This line brings TEOS vapour from the front of a CVD gas head down to its injector. The vapour must stay near 70 °C and touch only metal.

Measure from the head's centre and the chamber rim's face. The line begins at a flange stub pointing straight up, 6 mm outside and 4.4 mm inside. The stub's end is 11.5 mm right of centre, 19 mm ahead of it and 105.1 mm below the rim. The line finishes at a face-seal gland with a 6 mm tube end, also 11.5 mm right, 203 mm ahead and 58.2 mm above the rim. The gland points forward and falls by 6°.

A slit sponge sleeve, 19 mm across, covers the whole line and must follow it without bunching. Purge tubes cross overhead, their undersides 104 mm above the rim.

All process gas together is 25 L/min. Make 100 of them yearly.

The two ends lie in one upright plane and their axes cross, so one bend of 96° is enough. Two straight legs need no joint between flange and gland, and the sleeve goes on easily.

The tube is 316L, CNC bent, 6 mm outside with a 0.8 mm wall. Its 4.4 mm bore meets the stub without a step, and both ends can be butt welded.

The bend's radius is 12.7 mm on the centreline. The sleeve reaches 9.5 mm from that line, so 3.2 mm of radius remains on its inner side. A bend tighter than 9.5 mm would fold the sponge over itself and thin the insulation.

The corner of the path lies 77.5 mm above the rim, which keeps the sleeved tube below the purge tubes. From there the front leg falls toward the gland, so vapour that condenses in it runs away from the injector.

The model, in CadQuery:

```python
"""Precursor line.

The origin is on the head's centre, 209.5 mm below the chamber rim's face; x points right, y to the rear and z up.
"""

import math

import cadquery as cq

LINE_D, LINE_WALL = 6, 0.8  # process gas and water: metric stock for 1/4 inch tube
BEND_R = 12.7
SKIM = 0.5
BASE_Z = 25
BASE_T = 8
BLOCK_H = 60
BLOCK_Z = BASE_Z + BASE_T - SKIM
BLOCK_TOP = BLOCK_Z + BLOCK_H
GAS_PITCH = 11.5
PORT_T = 5.9
PORT_STUB = 6
GLAND_L = 28
PRECURSOR = (GAS_PITCH, -19, 287, 6, 0, 213)
LINE_Z = BLOCK_TOP + PORT_T + PORT_STUB


def gas_path(line, radius, short=GLAND_L):
    """Middle of a gas line, which ends `short` before its bead."""
    x, y, z, fall, swing, reach = line
    fall, swing = math.radians(fall), math.radians(swing)
    run = reach - short
    setback = radius * math.tan((math.pi / 2 + fall) / 2)  # corner to end of bend
    plane = cq.Plane(
        origin=(x, y, 0),
        xDir=(-math.sin(swing), -math.cos(swing), 0),
        normal=(-math.cos(swing), math.sin(swing), 0),
    )
    return (
        cq.Workplane(plane)
        .moveTo(0, LINE_Z)
        .lineTo(0, z - setback)
        .tangentArcPoint(
            (setback * math.cos(fall), z - setback * math.sin(fall)), relative=False
        )
        .lineTo(run * math.cos(fall), z - run * math.sin(fall))
    )


path = gas_path(PRECURSOR, BEND_R)
d = LINE_D
wall = LINE_WALL

result = (
    cq.Workplane("XY", origin=(PRECURSOR[0], PRECURSOR[1], LINE_Z))
    .circle(d / 2)
    .circle(d / 2 - wall)
    .sweep(path)
)
```
